A robot arm that stacks cartons stands on a pedestal, and this part is the pedestal's upright. It joins a 330 × 440 mm foot plate to a round top plate of 250 mm, whose underside lies 929 mm above the foot plate's upper face; both are welded on, centred on the same vertical axis. Six M12 bolts hold the foot plate, 195 mm to each side of the axis along the plate's 440 mm length and at 0 and ±115 mm along its 330 mm width, and a spanner must reach them. The arm can load the top with 1,530 Nm of bending or of twist, and this may not shift a carton 1.8 m out by more than 1 mm. Four upright ribs will be welded between its flank and the foot plate. It stands in a dry cabinet; 100 are needed a year.

Stiffness decides here, not strength. A round tube is equally stiff whichever way the arm points, and it also takes the twist well. I choose 177.8 × 9.53 mm in S235, which welds easily to both plates.

Its second moment of area is 17.9e6 mm⁴. Under 1,530 Nm the top tilts by 1.53e6 × 929 / (210,000 × 17.9e6) = 0.00038 rad, which is 0.7 mm at 1.8 m; the same moment as twist gives 0.9 mm. A 114 × 6 mm tube has a sixth of that stiffness and would give 4 mm. The bending stress is only 1.53e6 / 201,000 = 8 N/mm².

The tube's flank is 88.9 mm from the axis, so the bolts at 195 mm stay free for a spanner. Its rim lies 36 mm inside that of the top plate, which leaves a ledge for the weld. The part is a plain length sawn square at both ends, 929 mm long, with no holes or machining of its own.

The model, in FreeCAD:

```python
"""Column."""

import FreeCAD as App
import Part
from FreeCAD import Vector

MOUNT_Z = 1115
DECK_Z = 142
COLUMN_D = 177.8
COLUMN_WALL = 9.53
COLUMN_FOOT_T = 19.05
COLUMN_TOP_T = 25
COLUMN_Z = DECK_Z + COLUMN_FOOT_T
COLUMN_L = MOUNT_Z - COLUMN_TOP_T - COLUMN_Z


def make_column():
    outer = Part.makeCylinder(COLUMN_D / 2, COLUMN_L)
    inner = Part.makeCylinder(COLUMN_D / 2 - COLUMN_WALL, COLUMN_L)
    return outer.cut(inner)


result = make_column()
Part.show(result)
```
